On top of a 400 V conveyor motor, a fitter connects the supply in a box that must keep out dust and water jets and be earthed through the motor's frame. It stands on an 81 x 65 mm flat with M5 threads on 64 x 48 mm and a 2 mm rubber gasket, 3.5 mm wide, along the edge; six leads come up through an 11 x 34 mm window 30 mm from the centre, and inside go an M4 earth screw and a terminal board of 56 x 34 x 11 mm, held by two M4 screws 18 mm apart, with live studs that end 16 mm above it. One side takes an M25x1.5 gland, 30 mm across flats, and the lid lies 2 mm above the rim on a sponge gasket, with M4 screws on a 90 mm square and a skirt, 102 mm square inside, that hangs to 0.2 mm below the rim; plan for 5,000 a year.

The box is die cast in A380 with 3 mm walls, which gives posts, screw columns and a sound earth path in one piece. It is 101 mm square and 41.5 mm high. The board stands on posts that end 7 mm above the underside, so its studs end 34 mm up, 9.5 mm below the earthed lid.

Four bare feet, 1.5 mm high, stand inside the gasket. They stop the 2 mm rubber at the right squeeze and carry the earth bond to the frame.

The gland needs a flat face and enough thread. Its side is milled flat, and the wall behind is thickened to about 7 mm, over four turns of M25x1.5. The hole's centre is 23.5 mm up, so the gland's corners, 17.3 mm from its centre, turn 0.5 mm clear of the lid's skirt.

The corner columns carry the lid's threads and are cored out from below for 26.5 mm, which saves metal but doesn't make it even: the top 15 mm is cast solid, about 13 mm thick beside 3 mm walls. Pores can gather there, where the threads are cut, so saw through the columns of the first castings and look before more are made.

CAD program (build123d, mm):

```python
"""Terminal box."""

from build123d import *

UP = (Align.CENTER, Align.CENTER, Align.MIN)
DOWN = (Align.CENTER, Align.CENTER, Align.MAX)
DRAFT = 1
PITCH = {2.5: 0.45, 4: 0.7, 5: 0.8, 6: 1, 10: 1, 12: 1.5, 25: 1.5}
CLEAR = {2.5: 2.9, 4: 4.5, 5: 5.5, 6: 6.6, 12: 13.5}
RUBBER_GAP = 1.5


def corners(x, y):
    return [(-x, -y), (x, -y), (x, y), (-x, y)]


BOX_X = 218
PAD_SIZE = (81, 65)
CORNER_R = 5.5
COLUMN_W, GASKET_W, BOX_FOOT_R = 13.5, 3.5, 5  # four bare feet inside the gasket seat the box on the frame and carry the earth bond
BOX_SCREWS = corners(*[side / 2 - GASKET_W - BOX_FOOT_R for side in PAD_SIZE])
LEAD_X = 248
LEAD_WINDOW = (11, 34)
BOX_W = 101
BOX_H = 41.5
BOX_WALL = 3
LID_THREAD = 10
SPOT_DEPTH = 0.3
SCREW_SPOT = 11
SCREW_SEAT_Z = BOX_WALL - SPOT_DEPTH
LID_SCREWS = corners(BOX_W / 2 - CORNER_R, BOX_W / 2 - CORNER_R)
ENTRY_AT, ENTRY_D, PANEL_W, PANEL_Z = (-22, -50.7, 23.5), 25, 89, 2.5  # M25x1.5, EN 60423, in a milled panel on which a gland of 30 across flats turns freely
BOARD_X = -12
POST_H = 7
TERMINAL_PITCH = 18
BOARD_SCREWS, EARTH_AT, EARTH_H, EARTH_THREAD = [(-TERMINAL_PITCH / 2, 0), (TERMINAL_PITCH / 2, 0)], (24, -39), 12, 7.5
POSTS = [(BOARD_X + x, y) for x, y in BOARD_SCREWS]


def revolved(points, rounds=()):
    """A solid about Z from (radius, z) points; rounds are (point, fillet radius)."""
    with BuildPart() as body:
        with BuildSketch(Plane.XZ) as section:
            Polygon(*points, align=None)
            for point, radius in rounds:
                fillet(section.vertices().sort_by_distance(point)[0], radius)
        revolve(axis=Axis.Z)
    return body.part


def tapped(d, depth):
    """A blind tapped hole down from z = 0, with the drill's run-out and point."""
    core, drilled = (d - PITCH[d]) / 2, depth + 1.5 * PITCH[d]
    return revolved([(0, 0), (0, -drilled - 0.6 * core), (core, -drilled), (core, -depth), (d / 2, -depth), (d / 2, 0)])


def inside_rim(size, wall, column=COLUMN_W):
    """The opening of a rim that has a screw boss in each corner."""
    with BuildSketch() as opening:
        RectangleRounded(size[0] - 2 * wall, size[1] - 2 * column, 1.5)
        RectangleRounded(size[0] - 2 * column, size[1] - 2 * wall, 1.5)
        fillet(opening.vertices().sort_by_distance((0, 0))[:4], min(column - CORNER_R, CORNER_R))
    return opening.sketch


def terminal_box_body():
    with BuildPart() as box:
        with BuildSketch(Plane.XY.offset(BOX_H)):
            RectangleRounded(BOX_W, BOX_W, CORNER_R)
        extrude(amount=-BOX_H, taper=DRAFT)
        fillet(box.edges().group_by(Axis.Z)[0], 1.5)
        with BuildSketch(Plane.XY.offset(BOX_H)), Locations((0, -BOX_W / 2)):  # the entry's panel, with stock for milling
            Rectangle(PANEL_W, BOX_WALL)
        extrude(amount=PANEL_Z - BOX_H, taper=DRAFT)
        with Locations(*BOX_SCREWS):
            Cone(BOX_FOOT_R - 0.3, BOX_FOOT_R - 0.1, RUBBER_GAP, align=DOWN)
        with BuildSketch(Plane.XY.offset(BOX_H)):
            add(inside_rim((BOX_W, BOX_W), BOX_WALL))
        extrude(amount=BOX_WALL - BOX_H, taper=1.5 * DRAFT, mode=Mode.SUBTRACT)
        with BuildSketch(Plane.XY.offset(BOX_WALL)), Locations((ENTRY_AT[0] - 2, ENTRY_AT[1] + 4.5)):  # thicker wall for the entry's thread
            RectangleRounded(ENTRY_D + 15, 6, 2)
        extrude(amount=BOX_H - BOX_WALL - 0.5, taper=1.5 * DRAFT)
        with Locations((0, 0, BOX_WALL)), Locations(*POSTS):
            Cone(4.5, 4.2, POST_H - BOX_WALL, align=UP)
        with Locations((*EARTH_AT, BOX_WALL)):
            Cone(5, 4.5, EARTH_H + SPOT_DEPTH - BOX_WALL, align=UP)
        with Locations(*LID_SCREWS):  # the corner columns are cored out from below
            Cone(3, 2.2, BOX_H - LID_THREAD - 5, align=UP, mode=Mode.SUBTRACT)
        with BuildSketch(), Locations((LEAD_X - BOX_X, 0)):
            RectangleRounded(*LEAD_WINDOW, 3)
        extrude(amount=BOX_WALL, taper=-5, mode=Mode.SUBTRACT)
    return box.part


with BuildPart() as box:
    add(terminal_box_body())
    with Locations(Plane(ENTRY_AT, z_dir=(0, -1, 0))):
        Box(2 * BOX_W, 2 * BOX_W, BOX_WALL, align=UP, mode=Mode.SUBTRACT)
        Cylinder(ENTRY_D / 2, 9, align=DOWN, mode=Mode.SUBTRACT)
    with Locations((*EARTH_AT, EARTH_H), *[(*p, SCREW_SEAT_Z) for p in BOX_SCREWS]):
        Cylinder(SCREW_SPOT / 2, 1, align=UP, mode=Mode.SUBTRACT)
    with Locations((0, 0, BOX_H)), Locations(*LID_SCREWS):
        add(tapped(4, LID_THREAD), mode=Mode.SUBTRACT)
    with Locations(*POSTS):
        Hole(2)  # M4
    with Locations((*EARTH_AT, EARTH_H)):
        add(tapped(4, EARTH_THREAD), mode=Mode.SUBTRACT)
    with Locations(*BOX_SCREWS):
        Hole(CLEAR[5] / 2)

result = box.part
```
